- Mounting plate for the control gear in a truck's cabinet. It is filled on the bench and then put in as one unit; 40 a year.
- Datum: x from the cabinet's middle, z from the floor.
- It hangs on two battens with M6 threads at x = ±355, z = 1,400 and 2,005. The cabinet is 784 mm wide inside.
- Seventeen units, 12.5 kg in all, stand in rows at z = 1,500, 1,700 and 1,900, between x = -335 and 365. Each has two M5 screws on its vertical centreline, 8 mm beyond its upper and lower edges.
- Three of them are motor controllers that shed heat through their backs.
- A circuit board at x = -205, z = 1,700 stands on four pressed-in M3 standoffs, 110 x 60 apart.
- Cable rails stand on M6 studs, 8 long, at x = ±325, z = 1,400, 1,600, 1,800 and 2,000.

The plate has to carry many small screws, take heat from the controllers and be light enough to lift in complete. Aluminium 6061-T6, 8 mm thick, does this. The plate weighs 740 × 635 × 8 mm × 2.7 g/cm³ = 10 kg, where steel of that thickness would weigh 30.

The thickness comes from the threads. It gives the M5 screws and M6 studs 8 mm of engagement, so every unit screws in from the front without nuts behind. It also lets the controllers' heat spread sideways over the whole plate.

All holes are laser-cut and the M5 and M6 ones tapped. The four 4.2 mm holes take standoffs that are pressed in, which aluminium allows. They grip only in a hole that is true to within about 0.1 mm, which a laser doesn't reliably hold through 8 mm, so these four are cut small and reamed to size. The surface is left as cut, so that the controllers' backs bear on bare metal; paint under them would hinder the heat. On the free faces paint would help, since bare aluminium radiates little, but it would have to be masked off under the controllers. Four 6.6 mm holes fit the battens, 15 mm in from the sides, and the corners have an 8 mm radius.

CAD program (build123d, mm):

```python
"""Gear plate. It also spreads the controllers' heat."""

from build123d import *

GEAR_PLATE_T = 8
GEAR_PLATE_Z = (1400, 2005)
GEAR_PLATE_SCREW_X = 355
EAR = 14
UNITS = {  # width, height, depth, then x and z on the plate
    "Traction controller": (120, 130, 55, -270, 1500), "Steering controller": (100, 110, 45, -145, 1500), "Pump controller": (165, 140, 70, 5, 1500),
    "Precharge module": (52, 90, 45, 128, 1500), "Main contactor": (74, 90, 75, 205, 1500), "Charge contactor": (52, 80, 65, 295, 1500),
    "Network switch": (52, 110, 80, -305, 1700), "Buffer module": (56, 110, 85, -100, 1700), "Converter": (120, 90, 45, 5, 1700),
    "Branch fuses": (96, 90, 40, 125, 1700), "Main fuse": (52, 90, 40, 210, 1700), "Isolator": (74, 70, 80, 290, 1700),
    "Computer": (200, 120, 60, -235, 1900), "Safety controller": (210, 110, 85, -10, 1900), "Output module": (120, 100, 70, 180, 1900), "Service socket": (52, 80, 40, 295, 1900),
    "Lean sensor": (34, 50, 30, 348, 1900)}
TIE_RAILS = (1400, 1600, 1800, 2000)
TIE_RAIL_X = 325
BOARD_AT = (-205, 1700)
BOARD_HOLES = [(x, y) for x in (-55, 55) for y in (-30, 30)]
CLEAR = {3: 3.4, 4: 4.5, 5: 5.5, 6: 6.6, 8: 9, 10: 11, 12: 13.5, 16: 17.5}  # ISO 273 clearance holes
CUT = Mode.SUBTRACT


def moved(points, u, v):
    return [(p[0] + u, p[1] + v, *p[2:]) for p in points]


def mirrored(points):
    """The points, then their mirror images in the opposite order: a whole outline or pattern from its right half."""
    return [*points, *((-p[0], *p[1:]) for p in reversed(points) if p[0])]


def outline(*corners, mode=Mode.ADD):
    """A polygon in the current sketch; a third number rounds that corner."""
    face = Face(Wire.make_polygon([c[:2] for c in corners]))
    for u, v, radius in (c for c in corners if len(c) == 3):
        face = face.fillet_2d(radius, [face.vertices().sort_by_distance((u, v, 0))[0]])
    add(face, mode=mode)


def pad(u0, u1, v0, v1, radius=0, mode=Mode.ADD):
    """A rectangle between two pairs of edges in the current sketch."""
    outline(*((u, v, radius) if radius else (u, v) for u, v in ((u0, v0), (u1, v0), (u1, v1), (u0, v1))), mode=mode)


def holes(diameter, centres):
    with Locations(*centres):
        Circle(diameter / 2, mode=CUT)


def ears(size):
    """Where the two screws of a cased unit stand."""
    return [(0, way * (size[1] + EAR + 2) / 2) for way in (-1, 1)]


with BuildPart() as plate:
    with BuildSketch(Plane.XZ):
        pad(-GEAR_PLATE_SCREW_X - 15, GEAR_PLATE_SCREW_X + 15, GEAR_PLATE_Z[0] - 15, GEAR_PLATE_Z[1] + 15, 8)
        holes(CLEAR[6], mirrored([(GEAR_PLATE_SCREW_X, z) for z in GEAR_PLATE_Z]))
        holes(5, [p for unit in UNITS.values() for p in moved(ears(unit), *unit[3:])])
        holes(4.2, moved(BOARD_HOLES, *BOARD_AT))
        holes(6, mirrored([(TIE_RAIL_X, z) for z in TIE_RAILS]))
    extrude(amount=GEAR_PLATE_T / 2, both=True)

result = plate.part
```
